Between the floor of a model car and the pod that carries its motor and rear axle, this piece is both the joint and the spring. Taking the floor's top face, the middle of the car and the floor's screw line as datum, the floor has M1.6 threads at ±3.6 mm and, at ±7.3 mm, sockets 2.3 mm deep that taper from 2.5 to 2 mm over their first 1.8 mm, and supports the piece up to 3 mm behind that line; the pod rests on top of it from 22.9 mm, with the same threads and sockets facing down at 25.5 mm, in a recess 19.5 mm wide that ends at 27.95 mm. It must let the pod pitch ±3° and roll ±5° many times, sag only 1 to 2° under 10 N mm at rest, and keep the axle square; 100 a year, for indoor floors with knocks.

A flat plate can bend and twist in one piece, with no hinge to wear. PA12 bears repeated flexing and knocks, and sintering it flat needs no tool.

The free length is 19.9 mm. At 1.6 mm thick and about 15.5 mm mean width, the stiffness is 1,700 × 5.3 / 19.9 = 450 N mm per radian, or 8 N mm a degree. The 10 N mm at rest therefore makes it sag just over 1°. At 3° the moment is 24 N mm, and the narrowest section sees 4 MPa.

The plate is 19 mm wide at its ends, which fits the recess. Large arcs narrow it to 14 mm in the middle, so it bends most there, away from the screws.

Screws alone would leave play in their 1.8 mm holes. Two tapered pegs at each end, down into the floor and up into the pod, are drawn home by the screws and keep the axle square.

The model, in CadQuery:

```python
"""Flex plate. Origin: on its underside, where it bends."""

import cadquery as cq

M16_CLEAR = 1.8
PEG_ROOT, PEG_TIP, PEG_H = 2.5, 2, 1.8  # tapered pegs, which the screws beside them draw home without play
WHEELBASE = 98
FLOOR_TOP = 6
FLEX_T, FLEX_W, FLEX_NECK = 1.6, 19, 14  # 8 N mm a degree in pitch
FLEX_ROOT, FLEX_SCREW_X, FLEX_SCREW_Y, FLEX_END = 68, 65, 3.6, 2.2
FLEX_PEG_Y = 7.3  # two pegs at each end square the rear axle to the floor
TOWER_X = -7.5
TOWER_R = 2.6
LINK_REAR_X = WHEELBASE + TOWER_X
FLEX_AXIS = ((FLEX_ROOT + LINK_REAR_X - TOWER_R) / 2, 0, FLOOR_TOP + FLEX_T / 2)
SIDES = (-1, 1)


def peg(way):
    """A locating peg on z = 0 that points up (way 1) or down (-1)."""
    cone = cq.Solid.makeCone(PEG_ROOT / 2, PEG_TIP / 2, PEG_H, dir=cq.Vector(0, 0, way))
    return cq.Workplane(obj=cone)


ends = [x - FLEX_AXIS[0] for x in (FLEX_SCREW_X, LINK_REAR_X)]
waist = 2 * (FLEX_AXIS[0] - FLEX_ROOT)
plate = (
    cq.Workplane("XY")
    .box(ends[1] - ends[0] + 2 * FLEX_END, FLEX_W, FLEX_T, centered=(True, True, False))
    .edges("|Z")
    .fillet(1.5)
    .translate((sum(ends) / 2, 0, 0))
    .cut(
        cq.Workplane("XY")
        .pushPoints([(0, side * (FLEX_NECK / 2 + waist)) for side in SIDES])
        .circle(waist)
        .extrude(FLEX_T)
    )
    .cut(
        cq.Workplane("XY")
        .pushPoints([(x, side * FLEX_SCREW_Y) for x in ends for side in SIDES])
        .circle(M16_CLEAR / 2)
        .extrude(FLEX_T)
    )
)
for x, z, foot in zip(ends, (0, FLEX_T), (peg(-1), peg(1))):  # down into the floor, up into the pod
    for side in SIDES:
        plate = plate.union(foot.translate((x, side * FLEX_PEG_Y, z)))

result = plate
```
